Fixed half of a quick clamp for camera plates; one per head, 1,000 a year. Datum: the fixing screw's axis at the arm's top face, X away from the moving jaw.

- Arm: a 1/4"-20 screw rises 10.9 mm into this part. A 6 mm pin at X 15 goes 3.5 mm down into the arm's 6.5 mm slot.
- Plate: 38 mm dovetail, 10 mm thick, 45° flanks that start 1.5 mm above its underside. Two 5.5 mm screw heads, 3 mm high, hang below it at Y ±25; they must let it slide about 15 mm each way, then stop it.
- Jaw: it moves along X outside X −19.7 on an M5 stud at height 6. Its two guides, 4 mm thick, lie beyond Y ±10.5 and reach in to X −13.5. Two springs at Y ±5.5, 3.6 mm across and 12.2 mm long when closed, push it open. Guides and springs are centred at height 6 too.

A 2.3 kg camera, centred up to 90 mm above the plate, may hang at any angle.

The floor is at 12 mm, so the 1/4" screw's 10.9 mm is all thread and can't touch the plate. One side rises to 17 mm and forms the fixed lip, which overlaps the plate's edge by 2 mm on a 45° flank.

The body is 46 mm long. The camera's 22.6 N acts up to 100 mm above the floor, as the plate adds its 10 mm, and that is 2.3 N m. With the plate in the middle, the two lips share 49 N when the camera tips along the body. When it tips across, one lip alone must hold the plate down with 61 N, as the lever from the lip to the plate's far edge is only 37 mm. On the 45° flank that is 86 N square to the face.

Two channels, 16 mm wide and 4 mm deep, let the plate's screw heads run. They end at a 14 mm round boss in the middle, which stops the heads after 15 mm of slide. On the jaw's side are the M5 thread for the stud, two slots with 0.1 mm of play for the guides, and spring holes 9 mm deep. The 6 mm pin's hole is 7 mm deep.

Nearly all faces are flat, and 1,000 a year doesn't call for a die, so it is milled from 6061 and anodised.

The part in FreeCAD (millimetres):

```python
"""Clamp body."""

import math

import FreeCAD as App
import Part
from FreeCAD import Vector

M5 = (5, 0.8, 4.2)
QUARTER = (6.35, 1.27, 5.1)  # 1/4"-20 UNC, camera thread to ISO 1222
LEAD_IN = 0.3
DRILL_POINT = 140
RAIL_W = 38
RAIL_VEE = 3.5
CLAMP_L, CLAMP_BACK, CLAMP_SPLIT, CLAMP_FLOOR, CLAMP_H, CLAMP_R = 46, 24, -19.7, 12, 17, 1.5
JAW_GAP = 1.2
JAW_RELIEF, JAW_LIP = 19.3, 17  # half widths of the Arca-Swiss seat
RELIEF_W, RELIEF_FROM, RELIEF_DEPTH, RELIEF_R, CLAMP_BOSS = 16, 5, 4, 1.5, 14
KNOB_Z, TONGUE_T, TONGUE_FROM, TONGUE_TO, TONGUE_PLAY = 6, 4, 10.5, -13.5, 0.1
TONGUE_SLOT_TO = TONGUE_TO + JAW_GAP + 0.1
SPRING_Y = 5.5
SPRING_HOLE = 4
SPRING_IN_BODY = 9
STUD_THREAD = 12
STUD_DRILL = 14
GUIDE_X = 15
GUIDE_HOLE = 6.5
GUIDE_BORE = 6.05
PLATE_T = 10


def slope(angle):
    return math.tan(math.radians(angle))


def drilled(d, depth, chamfer_by=0.0, flat=False):
    """A blind hole that goes down from z = 0."""
    hole = Part.makeCylinder(d / 2, depth, Vector(0, 0, -depth))
    if chamfer_by:
        hole = hole.fuse(Part.makeCone(d / 2, d / 2 + chamfer_by, chamfer_by, Vector(0, 0, -chamfer_by)))
    if not flat:
        point = d / 2 / slope(DRILL_POINT / 2)
        hole = hole.fuse(Part.makeCone(0, d / 2, point, Vector(0, 0, -depth - point)))
    return hole.removeSplitter()


def tapped(thread, length, depth, flat=False, chamfer_by=0.0):
    """A blind tapped hole that goes down from z = 0: the thread, and the tap drill's hole beyond it."""
    core = drilled(thread[2], depth, flat=flat)
    return drilled(thread[0], length, chamfer_by, flat=True).fuse(core).removeSplitter()


FLANK = RAIL_W / 2 + PLATE_T / 2 - RAIL_VEE + CLAMP_FLOOR  # half width plus height, anywhere on the 45 degree flank


def jaw_face(side, floor):
    """The Arca-Swiss seat of one jaw, from the floor up."""
    return [(side * JAW_RELIEF, floor), (side * JAW_RELIEF, FLANK - JAW_RELIEF), (side * JAW_LIP, FLANK - JAW_LIP), (side * JAW_LIP, CLAMP_H)]


def relief_pockets():
    bottom = CLAMP_FLOOR - RELIEF_DEPTH
    boss = Part.makeCylinder(CLAMP_BOSS / 2, RELIEF_DEPTH, Vector(0, 0, bottom))
    pockets = []
    for y in (RELIEF_FROM, -RELIEF_FROM - CLAMP_L / 2):
        pocket = Part.makeBox(RELIEF_W, CLAMP_L / 2, RELIEF_DEPTH, Vector(-RELIEF_W / 2, y, bottom)).cut(boss)
        corners = [
            e for e in pocket.Edges
            if abs(e.CenterOfMass.z - bottom - RELIEF_DEPTH / 2) < 0.01 and abs(e.CenterOfMass.y) < CLAMP_BOSS
        ]
        pockets.append(pocket.makeFillet(RELIEF_R, corners))
    return pockets


def tongue_slots():
    length = CLAMP_L / 2 - TONGUE_FROM + 5
    height = TONGUE_T + TONGUE_PLAY
    slots = []
    for s in (-1, 1):
        y = s * (TONGUE_FROM - 2 + length / 2) - length / 2
        slot = Part.makeBox(TONGUE_SLOT_TO - CLAMP_SPLIT, length, height, Vector(CLAMP_SPLIT, y, KNOB_Z - height / 2))
        slots.append(slot.makeFillet(1.8, [e for e in slot.Edges if e.BoundBox.XLength > 1]))
    return slots


profile = [(CLAMP_SPLIT, 0), (CLAMP_BACK, 0), (CLAMP_BACK, CLAMP_H), *jaw_face(1, CLAMP_FLOOR)[::-1], (CLAMP_SPLIT, CLAMP_FLOOR)]
points = [Vector(x, CLAMP_L / 2, z) for x, z in profile]
part = Part.Face(Part.makePolygon(points + points[:1])).extrude(Vector(0, -CLAMP_L, 0))
back_edges = [e for e in part.Edges if e.CenterOfMass.x > CLAMP_BACK - 0.01 and e.CenterOfMass.z > 0.01]
part = part.makeFillet(CLAMP_R, back_edges)

for pocket in relief_pockets() + tongue_slots():
    part = part.cut(pocket)

into_split = App.Rotation(Vector(0, 0, 1), Vector(-1, 0, 0))
stud = tapped(M5, STUD_THREAD, STUD_DRILL, chamfer_by=LEAD_IN)
stud.Placement = App.Placement(Vector(CLAMP_SPLIT, 0, KNOB_Z), into_split)
part = part.cut(stud)
for y in (-SPRING_Y, SPRING_Y):
    spring = drilled(SPRING_HOLE, SPRING_IN_BODY, flat=True)
    spring.Placement = App.Placement(Vector(CLAMP_SPLIT, y, KNOB_Z), into_split)
    part = part.cut(spring)

part = part.cut(Part.makeCylinder(QUARTER[0] / 2, CLAMP_FLOOR))

guide = drilled(GUIDE_BORE, GUIDE_HOLE + 0.5, LEAD_IN)
guide.Placement = App.Placement(Vector(GUIDE_X, 0, 0), App.Rotation(Vector(1, 0, 0), 180))
part = part.cut(guide)

result = part.removeSplitter()
Part.show(result)
```
